Carries 96 pipette tips from a pack into a rack. Datum: centre of the rack's top edge.

- Tips: 8 x 12 at 9 mm pitch, hanging freely. Rib shoulders, 6.5 mm across, sit 4 mm up; below them a 5.73 mm ribbed guide runs 3.5 mm. Lean under 3°.
- Rack: mouth 107.5 x 75.3 mm; catches on the long sides, 86 mm apart, 1.5 mm thick.
- Pack: ledge at datum height in a 113 x 86 mm chamber, over a 109.5 x 76.5 mm well. Mid long sides open to 117 mm across, 34 mm wide, 4 mm deep.
- Gloved fingers lift it, press it in with up to 20 N, and free it with 3 to 15 N a side.
- Loads: 15 N on each of 12 tips in a row; 50 N on one.
- At most two mould side actions; 4 to 40 °C; 500,000 a year.

One moulding has to be a stiff plate and a spring, so I use medical PP, injection moulded with 0.5° of draft or more on its long walls.

For stiffness, a 1.4 mm deck stands on 1.1 mm webs, 8.6 mm deep, between the rows and columns. Each hole is 5.8 mm under a 6.7 mm counterbore. Four vanes extend it to 3.5 mm of guide, which keeps lean under 2°.

A 3 mm hook bent past the catch would strain about 9%. Each side therefore has a tab rocking on two bridges, 6.5 x 5.2 x 1.3 mm. Its barbs hook 0.4 mm under the catch and let go at about 5 N. At 8° the bridges see 20 MPa, and a buttress stops the tab.

Rib ends 75 mm apart and a 107.2 mm skirt centre the wafer with 0.15 mm a side. The barbs lie outside the bridges, so only the tabs' ribbed grip faces need slides.

The model, in build123d:

```python
"""Wafer."""

from math import radians, tan
from build123d import *

PITCH, COLUMNS, ROWS = 9, 12, 8  # pitch 9, for multichannel pipettes
GUIDE_L = 3.5
WAFER_L, RIM_T, RIM_R, RIM_CHAMFER = 112, 1.6, 5.5, 0.4
WAFER_W = 85
DECK_L, DECK_W, DECK_H, DECK_R = 107.2, 73.2, 4.5, 3
DECK_T, SKIRT_T, WEB_T = 1.4, 0.9, 1.1
SKIRT_H, RIB_H, RIB_T, RIB_L = 5.5, 6.2, 0.7, 75
GUSSET, GUSSET_TOP = 2, 0.2
WAFER_DRAFT = 0.6
HOLE_D, HOLE_DRAFT, VANE_T = 5.8, 0.5, 1.4  # tip hole 200
SEAT_D, SEAT_DEPTH, SEAT_FLARE = 6.7, 0.5, 0.2
TAB_TOP, TAB_NECK, TAB_TOP_W, TAB_W, TAB_R = 10.5, 7.8, 11, 20.5, 0.8
TAB_T = 1.4
LEG_H, LEG_W, NOTCH_W = 3, 4.5, 24
BRIDGE_L, BRIDGE_W, BRIDGE_T, BRIDGE_R, BRIDGE_X = 6.5, 5.2, 1.3, 0.6, 4.2
STOP_T, STOP_FOOT, STOP_HEAD, STOP_TOP, STOP_GAP = 1.15, 12, 4.5, 10, 0.75
BARB, BARB_W, BARB_X, BARB_H, BARB_FALL, RAMP_H = 0.5, 2.8, 8.6, 1.4, 0.2, 0.9
BRACE_W, BRACE_H, BRACE_L, BRACE_ANGLE, BRACE_Z = 0.9, 0.3, 10.5, 52, 5
SEAT_Z = DECK_H - SEAT_DEPTH
TAB_Y = (DECK_W + TAB_T) / 2 + BRIDGE_L
BRIDGE_Y = (DECK_W + BRIDGE_L) / 2
SPINE_Y = BRIDGE_Y + 0.2
PLACES = [((c - (COLUMNS - 1) / 2) * PITCH, (r - (ROWS - 1) / 2) * PITCH) for r in range(ROWS) for c in range(COLUMNS)]


def drafted(length, width, corner, z, height, angle):
    """A rounded block that narrows as it rises from z, or as it hangs from z if height is negative."""
    with BuildPart(mode=Mode.PRIVATE) as block:
        with BuildSketch():
            RectangleRounded(length, width, corner)
        extrude(amount=abs(height), taper=angle)
    return Location((0, 0, z), (0 if height > 0 else 180, 0, 0)) * block.part


def tip_hole():
    """A flared counterbore, the seat, and the hole through deck and vanes."""
    r, seat_r = HOLE_D / 2, SEAT_D / 2
    foot_r = r + (SEAT_Z + SKIRT_H) * tan(radians(HOLE_DRAFT))
    with BuildPart() as hole:
        with BuildSketch(Plane.XZ):
            Polygon((0, -SKIRT_H), (foot_r, -SKIRT_H), (r, SEAT_Z), (seat_r, SEAT_Z), (seat_r + SEAT_FLARE, DECK_H), (0, DECK_H), align=None)
        revolve()
    return hole.part


def latch_tab():
    """The near tab: pinching its top rocks it on its two bridges and swings the barbs clear of the rack."""
    half = [(0, 0), (TAB_W / 2 - LEG_W, 0), (TAB_W / 2 - LEG_W + 0.1, -LEG_H), (TAB_W / 2 - 0.1, -LEG_H), (TAB_W / 2, RIM_T),
            (TAB_TOP_W / 2, TAB_NECK), (TAB_TOP_W / 2 - 0.1, TAB_TOP), (0, TAB_TOP)]
    lean = (TAB_TOP - RIM_T) * tan(radians(WAFER_DRAFT))
    back, front = -TAB_Y + TAB_T / 2, -TAB_Y - TAB_T / 2
    with BuildPart() as tab:
        with BuildSketch(Plane.XZ.offset(TAB_Y)) as face:
            Polygon(*half, align=None)
            mirror(about=Plane.YZ)
            fillet(face.vertices().group_by(Axis.Y)[-1], TAB_R)
        extrude(amount=TAB_T, both=True)
        with BuildSketch(Plane.YZ):
            Polygon((front, RIM_T), (front + lean, -LEG_H), (back - lean, -LEG_H), (back, RIM_T), (back - lean, TAB_TOP), (front + lean, TAB_TOP), align=None)
        extrude(amount=TAB_W, both=True, mode=Mode.INTERSECT)
        # Crossed ribs for grip
        with BuildSketch(Plane.XZ.offset(TAB_Y)):
            with Locations((0, BRACE_Z)):
                for angle in (BRACE_ANGLE, -BRACE_ANGLE):
                    SlotOverall(BRACE_L, BRACE_W, rotation=angle)
        extrude(amount=TAB_T / 2 + BRACE_H)
        # Barbs with a lead-in; their tops fall along the arc on which they swing out
        for side in (-1, 1):
            with BuildSketch(Plane.YZ.offset(side * BARB_X)):
                with Locations((back, -LEG_H)):
                    Polygon((-lean, 0), (BARB, RAMP_H), (BARB, BARB_H - BARB_FALL), (-lean, BARB_H), (-TAB_T / 2, BARB_H), (-TAB_T / 2, 0), align=None)
            extrude(amount=BARB_W / 2, both=True)
        # The bridges are the tab's spring, rounded where they are in tension
        for side in (-1, 1):
            with BuildSketch(Plane.YZ.offset(side * BRIDGE_X)):
                with Locations((-BRIDGE_Y, DECK_H)):
                    Rectangle(BRIDGE_L + SKIRT_T, BRIDGE_T + BRIDGE_R, align=(Align.CENTER, Align.MAX))
                    with Locations((0, -BRIDGE_T)):
                        RectangleRounded(BRIDGE_L + 0.1, RIM_T, BRIDGE_R, align=(Align.CENTER, Align.MAX), mode=Mode.SUBTRACT)
            extrude(amount=BRIDGE_W / 2, both=True)
        # A spine on its back meets the stop; its foot lands on the rack with the rim and takes the thumb's push
        for z, inset in ((0, lean / 4), (RIM_T, 0), (STOP_TOP, lean)):
            with BuildSketch(Plane.XY.offset(z)):
                with Locations((0, -TAB_Y)):
                    Rectangle(STOP_T - 2 * inset, TAB_Y - SPINE_Y - inset, align=(Align.CENTER, Align.MIN))
        loft(ruled=True)
    return tab.part


def tab_stop():
    """A buttress on the middle rib takes the fingers' force once the near tab has let go."""
    lean = (STOP_TOP - RIM_T) * tan(radians(WAFER_DRAFT))
    face_y = SPINE_Y - STOP_GAP
    with BuildPart() as stop:
        with BuildSketch(Plane.YZ):
            with Locations((-face_y, 0)):
                reach = face_y - (DECK_W - SKIRT_T) / 2
                Polygon((0, RIM_T), (reach, RIM_T), (reach, DECK_H), (STOP_FOOT, DECK_H), (STOP_HEAD, STOP_TOP), (lean, STOP_TOP), align=None)
        extrude(amount=STOP_T, both=True)
        with BuildSketch(Plane.XZ):
            with Locations((0, RIM_T)):
                Trapezoid(STOP_T, STOP_TOP - RIM_T, 90 - WAFER_DRAFT, align=(Align.CENTER, Align.MIN))
        extrude(amount=face_y, mode=Mode.INTERSECT)
    return stop.part


def cross_rib():
    """Runs between two columns; its ends pass through the skirt and centre the wafer in the rack."""
    thinning = (RIM_T + RIB_H) * tan(radians(WAFER_DRAFT))
    with BuildPart() as rib:
        with BuildSketch(Plane.YZ):
            Polygon((0, -RIB_H), (RIB_L / 2 - thinning, -RIB_H), (RIB_L / 2, RIM_T), (DECK_W / 2 + GUSSET_TOP, DECK_H), (0, DECK_H), align=None)
            mirror(about=Plane.YZ)
        extrude(amount=RIB_T, both=True)
        with BuildSketch(Plane.XZ):
            Polygon((0, -RIB_H), (RIB_T / 2 - thinning, -RIB_H), (RIB_T / 2, RIM_T), (RIB_T / 2, DECK_H), (0, DECK_H), align=None)
            mirror(about=Plane.YZ)
        extrude(amount=RIB_L, both=True, mode=Mode.INTERSECT)
    return rib.part


def web(plane, span, thickness, foot):
    """A drafted wall under the deck, square to the plane, from skirt to skirt."""
    with BuildPart(mode=Mode.PRIVATE) as wall:
        with BuildSketch(plane):
            with Locations((0, DECK_H - DECK_T)):
                Trapezoid(thickness, DECK_H - DECK_T - foot, 90 - WAFER_DRAFT, rotation=180, align=(Align.CENTER, Align.MIN))
        extrude(amount=(span - SKIRT_T) / 2, both=True)
    return wall.part


under_deck = DECK_H - DECK_T
with BuildPart() as wafer:
    # Rim, notched for the tabs
    add(drafted(WAFER_L, WAFER_W, RIM_R, RIM_T, -RIM_T, WAFER_DRAFT))
    chamfer(wafer.edges().group_by(Axis.Z)[0], RIM_CHAMFER)
    Box(NOTCH_W, WAFER_W + 1, 3 * RIM_T, mode=Mode.SUBTRACT)
    # Deck above the rim and skirt below it, hollow from underneath
    for end in (DECK_H, -SKIRT_H):
        add(drafted(DECK_L, DECK_W, DECK_R, RIM_T, end - RIM_T, WAFER_DRAFT))
    add(drafted(DECK_L - 2 * SKIRT_T, DECK_W - 2 * SKIRT_T, DECK_R - SKIRT_T, -SKIRT_H, SKIRT_H + under_deck, WAFER_DRAFT), mode=Mode.SUBTRACT)
    with GridLocations(PITCH, 0, COLUMNS - 1, 1):
        add(cross_rib())
    # Webs between the rows and columns carry a multichannel pipette; the holes cut a second, shallow grid into vanes that guide the tips
    for thickness, foot, fewer in ((WEB_T, -SKIRT_H, 1), (VANE_T, SEAT_Z - GUIDE_L, 0)):
        with GridLocations(PITCH, 0, COLUMNS - fewer, 1):
            add(web(Plane.XZ, DECK_W, thickness, foot))
        with GridLocations(0, PITCH, 1, ROWS - fewer):
            add(web(Plane.YZ, DECK_L, thickness, foot))
    # Gussets at both ends
    with BuildPart(mode=Mode.PRIVATE) as gusset:
        with BuildSketch(Plane.XZ):
            Polygon((-SKIRT_T / 2, RIM_T), (GUSSET, RIM_T), (GUSSET_TOP, DECK_H), (-SKIRT_T / 2, DECK_H), align=None)
        extrude(amount=RIB_T / 2, both=True)
    with PolarLocations(DECK_L / 2, 2), GridLocations(0, PITCH, 1, ROWS - 1):
        add(gusset.part)
    with PolarLocations(0, 2):
        add([latch_tab(), tab_stop()])
    with Locations(*PLACES):
        add(tip_hole(), mode=Mode.SUBTRACT)

result = wafer.part
```
